The turning face of a robot's large joint bolts to the next link's port and passes up to 555 Nm from the gear. With the port's face as datum, the port has a 113 mm bore, 4.5 mm deep, and ten M6 x 20 hexagon screws already standing on a 128 mm circle, 18° either side of a radial key, 4 x 8 mm and 1.9 mm proud. Each has an 11 mm washer and clamps with 12 kN. The gear's face is at 12 mm, with sixteen M5 threads on a 100 mm circle and a ground mouth of 82.4 mm. The joint's still housing begins at 17 mm. A 58 x 7 mm bearing occupies 7 to 14 mm, with a 1 mm spring washer before it, and a 33 mm cable tube is bonded in the centre. A sliding seal ring, 145.8 mm bore and 3 mm wide, rests on the rim. Production is 2,000 a year.

Only 5.7 mm remains between this flange's back and the housing, so 20 mm screws cannot enter from behind. Ten keyholes let the flange pass over screws already in the port; it turns 9° to the key, and 0.3 mm seats lock the washers.

Each washer has 61 mm² round its hole, but the slot runs out under one side and takes 17 of them: 12,000 / 44 = 273 MPa. That calls for 7075-T6 rather than a softer aluminium. The washers run in tracks 1.6 mm deep, which leaves the heads clear for a spanner.

The flange is turned from bar, 148 mm across, because pilot, gear register and bearing seat must share one axis. The register is 0.01 mm a side under the gear's mouth. The sixteen gear screws sit in counterbores 8 mm deep; for 555 Nm each must clamp 4.6 kN at a friction of 0.15. A stepped rim takes the seal ring, and anodising gives it a hard face to slide on.

The part in CadQuery (millimetres):

```python
"""Large output flange. Z is the joint's axis, from the port toward the gear; the port's face lies at Z = -99, and the key on X."""

from math import cos, radians, sin
import cadquery as cq

CLEARANCE = {5: 5.5, 6: 6.6}
CAP_HEAD = {5: (8.5, 4)}  # ISO 4762: head, key
HEX_HEAD = {6: (10, 4)}  # ISO 4017: across flats, height
NARROW_WASHER = {6: (11, 1.6)}  # ISO 10673 S, captive: it passes wherever the head's corners do
TWIST, ENTRY_PLAY = 9, 0.4  # a flange goes on over its screws' heads and is turned home by so many degrees
HEAD_SINK = 0.3
KEY_PLAY, KEY_END_PLAY = 0.02, 0.4  # in the flange's slot: across, along
PILOT_LENGTH = 4
PORT_PLAY = 0.06
BEARING_FIT = 0.006
GEAR_PLAY = 0.01  # a side, H6/h5: the seats that keep the wave generator within 0.02 of the gear's axis
LEAD_IN = 0.5
BOND_LINE = 0.03

# outside
face = -99
flange_r = 74
band_wall = 1.5
slide_ring = 3  # its width, between flange and band
# flanges
flange_t = 11
bolt_d, bolt_count = 6, 10
bolt_r = 64
key_width, key_length = 4, 8  # DIN 6885 A, lying along the radius on the bolt circle
pilot_r = 56.5
# strain-wave gear
spline_r = 55
pitch_r = 41
inner_r = 50
gear_screw_d, gear_screw_length = 5, 16
# motor and shaft
bearing_r = 29
tube_r = 17
SPLINE_SCREWS = 16
BEARING_WIDTH = 7
PRELOAD_ROOM = 1


def polar(r, angle):
    return r * cos(radians(angle)), r * sin(radians(angle))


def circle_points(r, count, start=None):
    """Points on a bolt circle; the first lies half a pitch from X unless a start is given."""
    return [polar(r, (180 / count if start is None else start) + 360 * k / count) for k in range(count)]


def level(z):
    return cq.Workplane("XY", origin=(0, 0, z))


def curved_slots(width, z, t):
    """From each screw's place to its keyhole's wide end."""
    slots = level(z)
    inner, outer = bolt_r - width / 2, bolt_r + width / 2
    for k in range(bolt_count):
        start = 360 * (k + 0.5) / bolt_count
        middle, end = start + TWIST / 2, start + TWIST
        (x0, y0), (x1, y1) = polar(bolt_r, start), polar(bolt_r, end)
        dx0, dy0 = polar(width / 2, start - 90)
        dx1, dy1 = polar(width / 2, end + 90)
        slots = (
            slots.moveTo(*polar(outer, start))
            .threePointArc(polar(outer, middle), polar(outer, end))
            .threePointArc((x1 + dx1, y1 + dy1), polar(inner, end))
            .threePointArc(polar(inner, middle), polar(inner, start))
            .threePointArc((x0 + dx0, y0 + dy0), polar(outer, start))
            .close()
        )
    return slots.extrude(t)


back = face + flange_t + HEAD_SINK
spline_z = face + flange_t + 1  # the face of the circular spline
boss = face - PILOT_LENGTH
hub = spline_z + 2
floor = hub - BEARING_WIDTH - PRELOAD_ROOM
seat = flange_r - band_wall
spigot = pilot_r - PORT_PLAY
pilot = pitch_r + 0.2 - GEAR_PLAY  # in the ground mouth of the circular spline, short of its teeth
bearing = bearing_r + BEARING_FIT  # H6: this bearing floats on its preload washer
tube = tube_r - 0.5 + BOND_LINE

# The output flange: its outer side, its gear side, its bores.
profile = [
    (spigot - LEAD_IN, boss), (spigot, boss + LEAD_IN), (spigot, face),
    (flange_r - LEAD_IN, face), (flange_r, face + LEAD_IN),
    (flange_r, back - slide_ring), (seat, back - slide_ring), (seat, back), (spline_r, back), (spline_r, spline_z),
    (pilot, spline_z), (pilot, hub - LEAD_IN), (pilot - LEAD_IN, hub),
    (bearing + LEAD_IN, hub), (bearing, hub - LEAD_IN), (bearing, floor),
    (tube + 0.2, floor), (tube, floor - 0.3), (tube, boss),
]
flange = cq.Workplane("XZ").polyline(profile).close().revolve(360, (0, 0, 0), (0, 1, 0))

# The washers run in tracks as deep as they are thick, so the heads stand clear for the spanner.
track_depth = NARROW_WASHER[bolt_d][1]
entry = round(HEX_HEAD[bolt_d][0] / cos(radians(30)) + ENTRY_PLAY, 1)
seat_depth = track_depth + HEAD_SINK
head_seats = level(back - seat_depth).pushPoints(circle_points(bolt_r, bolt_count)).circle(entry / 2).extrude(seat_depth + 0.3)

# The keyholes' wide ends, and the holes of the screws that go into the gear.
wide_ends = (
    level(face - 0.3)
    .pushPoints(circle_points(bolt_r, bolt_count, 180 / bolt_count + TWIST))
    .circle(entry / 2)
    .extrude(flange_t + 1.3)
)
inner_points = circle_points(inner_r, SPLINE_SCREWS)
spline_screw_z = spline_z + round(1.65 * gear_screw_d) - gear_screw_length
screw_holes = level(boss - 0.3).pushPoints(inner_points).circle(CLEARANCE[gear_screw_d] / 2).extrude(spline_z - boss + 0.8)
screw_heads = (
    level(boss - 0.3)
    .pushPoints(inner_points)
    .circle((CAP_HEAD[gear_screw_d][0] + 0.5) / 2)
    .extrude(spline_screw_z - boss + 0.3)
)
flange = flange.cut(head_seats).cut(wide_ends).cut(screw_holes).cut(screw_heads)

# The keyholes' curved slots, and the key's, whose end clocks the flange.
flange = flange.cut(curved_slots(entry, back - track_depth, track_depth))
flange = flange.cut(curved_slots(CLEARANCE[bolt_d], face, flange_t))

# Where the centres of the key's round ends run in a flange.
near, far = [bolt_r + side * (key_length + KEY_END_PLAY - key_width - KEY_PLAY) / 2 for side in (-1, 1)]
key_depth = key_width / 2 + 0.1
key_slot = (
    level(face)
    .moveTo(near, 0)
    .lineTo(far, 0)
    .threePointArc(polar(far, TWIST / 2), polar(far, TWIST))
    .lineTo(*polar(near, TWIST))
    .threePointArc(polar(near, TWIST / 2), (near, 0))
    .close()
    .offset2D((key_width + KEY_PLAY) / 2)
    .extrude(key_depth)
)
flange = flange.cut(key_slot)

result = flange
```
